A four-wheeled greenhouse robot needs the floor and rear wall of its closed body. Ten a year. Heights z are from the ground, x from the centreline, y rearward from midway between the axles, in mm.

- Side plates: inner faces 620 apart.
- Front edge meets a channel ending at y -490, z 229 to 232. Rear top edge meets a frame at z 361.
- Rear outside face at y 472. Two mast posts bolt there with M6 at x ±140, z 272, 308 and 344, and bring 27 N m in a hard stop. Behind each post a 3 mm channel, 44 wide and 28 deep, is welded inside the wall from z 208 to 361; it leads this moment into the wall's lower bend and the frame.
- Keep 100 above ground, and clear 80 diameter wheel housings centred at y ±285, z 165.
- Battery tray, carrying 13 kg: M6 at x -187 and 13, y ±114.
- Rear wall, inside: three units at x -70, 0 and 70, z 290, each on four M4, 42 x 62 apart.
- Rear wall: 22 mm socket at x -235, switch with 52 nose and M4 on a 56 square at x 225, both z 300.
- Cross walls at y ±160. Water must leave every bay.

Floor, front slope and rear wall are one 3 mm sheet with four bends, so no seam crosses the floor where water collects. 5052-H32 bends at an inside radius of 3 mm and welds well to the side plates. Ten a year suits laser and press brake.

The belly's underside is 115 mm up, 15 more than asked. Its inside is then at 118, which leaves 7 mm under the wheel housings for the weld bead. The ends rise ahead of and behind the flat floor to meet the channel and the rear wall.

Two 8 mm drains in each bay lie on the flat floor, its lowest part. The M6 holes are 6.6 mm and the M4 holes 4.5 mm. The socket gets its standard 22.3 mm hole and the switch's nose 53 mm, half a millimetre free all round. All are cut in the flat with the outline.

The model, in build123d:

```python
"""Tub."""

from build123d import *

SIDE = 5
PLATE = 3
BODY_HALF = 315
INSIDE_HALF = BODY_HALF - SIDE
NOSE_Y = -495
TAIL_Y = 472
LIP_Z = 232
FRAME_Z = 364
BELLY_Z = 115  # leaves room for the weld bead under the bearing housings
TUB_LINE = [(NOSE_Y, LIP_Z - 2), (-397, 137), (-315, BELLY_Z), (380, BELLY_Z), (TAIL_Y, 200), (TAIL_Y, FRAME_Z - PLATE)]
GASKET_GAP = 1
DRAIN, DRAINS = 8, [(x, y) for x in (-200, 200) for y in (-200, 142, 200)]  # two in each bay
TAIL = Plane((0, TAIL_Y, 0), x_dir=(1, 0, 0), z_dir=(0, -1, 0))  # outside of the rear wall, looking forward
CONTROL_HOLE = 22.3
TAIL_CONTROLS = {"isolator": (225, 300), "charge": (-235, 300)}
ISOLATOR_NOSE = 52
ISOLATOR_HOLES = 56
BATTERY = (450, 190, 150)
STRAP_X = 100
STRAP_SCREW_Y = 114
FOAM_GAP = 4
BATTERY_X = FOAM_GAP - GASKET_GAP + BATTERY[0] / 2 - BODY_HALF
BATTERY_SCREWS = [(BATTERY_X + x, y) for x in (-STRAP_X, STRAP_X) for y in (-STRAP_SCREW_Y, STRAP_SCREW_Y)]
CASES = {"Wheel driver": (140, 110, 30), "Main contactor": (60, 80, 65), "Precharge unit": (60, 80, 30), "Fuse block": (60, 90, 40), "Branch fuses": (76, 90, 40), "Safety relay": (45, 100, 90), "Arm controller": (150, 200, 70),
         "Computer": (130, 170, 55), "Arm converter": (75, 200, 45), "Logic converter": (70, 100, 32), "Router": (80, 90, 26), "Lidar interface": (152, 92, 46)}
ON_TAIL = [("Main contactor", (70, 290)), ("Precharge unit", (0, 290)), ("Main contactor", (-70, 290))]
LOWER_POST_X = 140
MAST_SCREWS_Z = (272, 308, 344)
CLEARANCE = {2: 2.4, 3: 3.4, 4: 4.5, 5: 5.5, 6: 6.6, 8: 9}
DOWN = (Align.CENTER, Align.CENTER, Align.MAX)


def neighbours(points):
    return zip([points[-1], *points[:-1]], points, [*points[1:], points[0]])


def shape(*points):
    """A closed outline; a third number at a corner chamfers it, or rounds it if it is negative."""
    corners = []
    for before, point, after in neighbours(points):
        here = Vector(*point[:2])
        corners += [here + (Vector(*other[:2]) - here).normalized() * point[2] for other in (before, after)] if point[2:] and point[2] > 0 else [here]
    face = Face(Wire.make_polygon(corners))
    for x, y, radius in (point for point in points if point[2:] and point[2] < 0):
        face = face.fillet_2d(-radius, [face.vertices().sort_by_distance((x, y, 0))[0]])
    return face if face.normal_at().Z > 0 else -face


def bent(line, thickness):
    """The section of a sheet that lies to the left of a line, bent at an inside radius of one thickness."""
    points = [Vector(*point) for point in line]
    lefts = [(b - a).normalized().rotate(Axis.Z, 90) for a, b in zip(points, points[1:])]
    near, far = [], []
    for point, one, two in zip(points, [lefts[0], *lefts], [*lefts, lefts[-1]]):
        across, turn = point + (one + two) * (thickness / (1 + one.dot(two))), one.cross(two).Z
        radii = (0, 0) if abs(turn) < 1e-6 else (2 * thickness, thickness) if turn > 0 else (thickness, 2 * thickness)
        near.append((point.X, point.Y, -radii[0]))
        far.append((across.X, across.Y, -radii[1]))
    return shape(*near, *far[::-1])


def drilled(d, depth):
    """Plain holes downward from the current locations."""
    Cylinder(d / 2, depth, align=DOWN, mode=Mode.SUBTRACT)


def level(points, z=0):
    return [Pos(x, y, z) for x, y in points]


def grid(wide, long, at=(0, 0)):
    return [(at[0] + i * wide / 2, at[1] + j * long / 2) for i in (-1, 1) for j in (-1, 1)]


def case_holes(name, at=(0, 0)):
    return grid(CASES[name][0] - 18, CASES[name][1] - 18, at)


with BuildPart() as tub:
    extrude(Plane.YZ * bent(TUB_LINE, PLATE), INSIDE_HALF, both=True)
    with Locations(level(BATTERY_SCREWS, BELLY_Z + PLATE)):
        drilled(CLEARANCE[6], PLATE)
    with Locations(level(DRAINS, BELLY_Z + PLATE)):
        drilled(DRAIN, PLATE)
    with Locations(TAIL.offset(PLATE)):
        with Locations([hole for name, at in ON_TAIL for hole in case_holes(name, at)]):
            drilled(CLEARANCE[4], PLATE)
        with Locations([(side * LOWER_POST_X, z) for side in (-1, 1) for z in MAST_SCREWS_Z]):
            drilled(CLEARANCE[6], PLATE)
        with Locations(TAIL_CONTROLS["charge"]):
            drilled(CONTROL_HOLE, PLATE)
        with Locations(TAIL_CONTROLS["isolator"]):
            drilled(ISOLATOR_NOSE + 1, PLATE)
            with Locations(grid(ISOLATOR_HOLES, ISOLATOR_HOLES)):
                drilled(CLEARANCE[4], PLATE)

result = tub.part
```
